- Place: on the top plate of a patrol robot's mast, round the opening where the camera head's plug comes through.
- It has two jobs: to centre a rubber sleeve that closes the gap under the head, and to keep standing water out of the mast.
- Datum: centre of the plate's upper face. The plate is aluminium, 6.35 mm thick. Its opening is 94 mm square with corners rounded to 35 mm, so it reaches 52 mm from the centre.
- The sleeve measures 120 mm inside when relaxed and slips over from above.
- The head's underside is 25 mm above the plate and moves a few millimetres on rubber mounts. The mounts begin 90 mm from the centre. Screw heads stand 4 mm down from the underside, as far out as 59 mm from the centre.
- No load beyond the sleeve's grip.
- Rain and sun.
- 60 a year.

A plain ring does both jobs. It is sawn from 6063-T6 tube, 120.65 mm outside with a 3 mm wall, and welded to the aluminium plate.

The outside is 0.65 mm larger than the relaxed sleeve, so the rubber is stretched and grips without a clamp. The height is 12.7 mm. That holds back water lying on the plate and still leaves 12.3 mm below the head and 8.3 mm below its screw heads, more than it moves on its mounts.

The bore's radius is 57.3 mm, which is 5.3 mm outside the opening's corners and more along its sides. The weld runs there, all round on the inside. This makes the joint watertight and leaves the outside smooth for the rubber. The ring is powder coated together with the mast.

CAD program (build123d, mm):

```python
"""Boot collar."""

from build123d import *

BOOT_COLLAR_D = 120.65
BOOT_COLLAR_WALL = 3
BOOT_COLLAR_H = 12.7


def turned(*points):
    """A solid of revolution about z through (r, z) points; a third number is a chamfer at that corner."""
    outline = []
    for k, (r, z, *edge) in enumerate(points):
        here = Vector(r, z)
        outline += [here + (Vector(*near[:2]) - here).normalized() * edge[0] for near in (points[k - 1], points[(k + 1) % len(points)])] if edge else [here]
    with BuildSketch(Plane.XZ) as section:
        Polygon(*outline, align=None)
    revolve(section.sketch, Axis.Z)


def ring(inside, outside, low, high, edge=0.0):
    corner = (edge,) if edge else ()
    turned((inside / 2, low, *corner), (outside / 2, low, *corner), (outside / 2, high, *corner), (inside / 2, high, *corner))


# Welded all round, from inside. It centres the boot, which is stretched over it, and dams the water on the top plate
with BuildPart() as collar:
    ring(BOOT_COLLAR_D - 2 * BOOT_COLLAR_WALL, BOOT_COLLAR_D, 0, BOOT_COLLAR_H)

result = collar.part
```
